In the main joints of a surgical robot arm, a ring has to hold the output bearing in its housing, guard the bearing's seal and end the joint's travel. The housing's face is 66 mm across, with twelve M2 threads on a 60 mm circle, and the 55 mm outer race lies level with it. Inside turns a pad 38 mm across, with the seal between 40.2 and 44 mm. The next link's face turns 3.5 mm above the housing's face and has an arc groove on a 25 mm radius, 4.6 mm wide and 2.8 mm deep, whose ends are the stops. The drive can push with 25 N m. Fifteen are needed a year.

One ring can do all three jobs. I turn it from 6061-T6, 66 mm across and 3 mm thick, which leaves 0.5 mm to the next link, and then mill the outer face round a dog.

To be sure that the race is clamped and not just the housing, the land over the race stands 0.1 mm proud of the rim. Inside 45 mm the back is relieved by 0.3 mm, so it covers the seal without touching it. The bore is 38.6 mm, 0.3 mm clear of the turning pad.

The dog is 4 mm wide and 3 mm high, with 0.3 mm of room at its sides and top. At 25 mm radius, 25 N m is 1,000 N; over its 33 mm² root that is 30 MPa in shear. The twelve screws are countersunk, as the gap is too small for heads.

CAD program (CadQuery, mm):

```python
"""Large bearing ring. Clamps the outer race, shields its seal, and carries the dog that ends the joint's travel.
z = 0 is the ring's outer face, and z runs into the housing, whose face is at z = 3; the dog points to -z."""

import math
import cadquery as cq

LEAD_IN = 0.3
CLEAR = {2: 2.4, 2.5: 2.9, 3: 3.4, 4: 4.5, 5: 5.5, 6: 6.6, 8: 9}  # ISO 273 medium
ring_d, ring_t, ring_pcd, ring_screws, ring_land, pad_d = 66, 3, 60, 12, 45, 38
bearing = (30, 55, 10)
RING_GAP = 0.3  # the bearing rings shield the bearings' seals, and stand this far off the turning pad and race
NIP = 0.1  # bearing rings stand this far off their links, and hubs by their own nip, so that their screws clamp even the narrowest races
STOP_R = 25
STOP_DOG = (4, 3)
STOP_DOG_ANGLE = 6


def polar(radius, angle, centre=(0, 0)):
    return centre[0] + radius * math.cos(math.radians(angle)), centre[1] + radius * math.sin(math.radians(angle))


c, land, bore = LEAD_IN, bearing[1] - 0.6, pad_d + 2 * RING_GAP
back = ring_t - RING_GAP
profile = [  # (diameter, height)
    (bore, c), (bore + 2 * c, 0), (ring_d - 2 * c, 0), (ring_d, c),
    (ring_d, ring_t - NIP), (land + 6 * NIP, ring_t - NIP), (land, ring_t),
    (ring_land, ring_t), (ring_land - 2 * RING_GAP, back), (bore, back),
]
ring = (
    cq.Workplane("XZ")
    .polyline([(d / 2, z) for d, z in profile])
    .close()
    .revolve(360, (0, 0), (0, 1))
)

half_w = STOP_DOG[0] / 2
start, end = 180 - STOP_DOG_ANGLE, 180 + STOP_DOG_ANGLE
dog = (
    cq.Workplane("XY")
    .moveTo(*polar(STOP_R + half_w, start))
    .threePointArc(polar(STOP_R + half_w, 180), polar(STOP_R + half_w, end))
    .threePointArc(polar(half_w, end + 90, polar(STOP_R, end)), polar(STOP_R - half_w, end))
    .threePointArc(polar(STOP_R - half_w, 180), polar(STOP_R - half_w, start))
    .threePointArc(polar(half_w, start - 90, polar(STOP_R, start)), polar(STOP_R + half_w, start))
    .close()
    .extrude(-STOP_DOG[1])
)
ring = ring.union(dog)

# countersunk from the outer face
ring = (
    ring.copyWorkplane(cq.Workplane("back"))
    .polarArray(ring_pcd / 2, 180 / ring_screws, 360, ring_screws)
    .cskHole(CLEAR[2], 2.24 * 2 + 0.1, 90)
)

result = ring
```
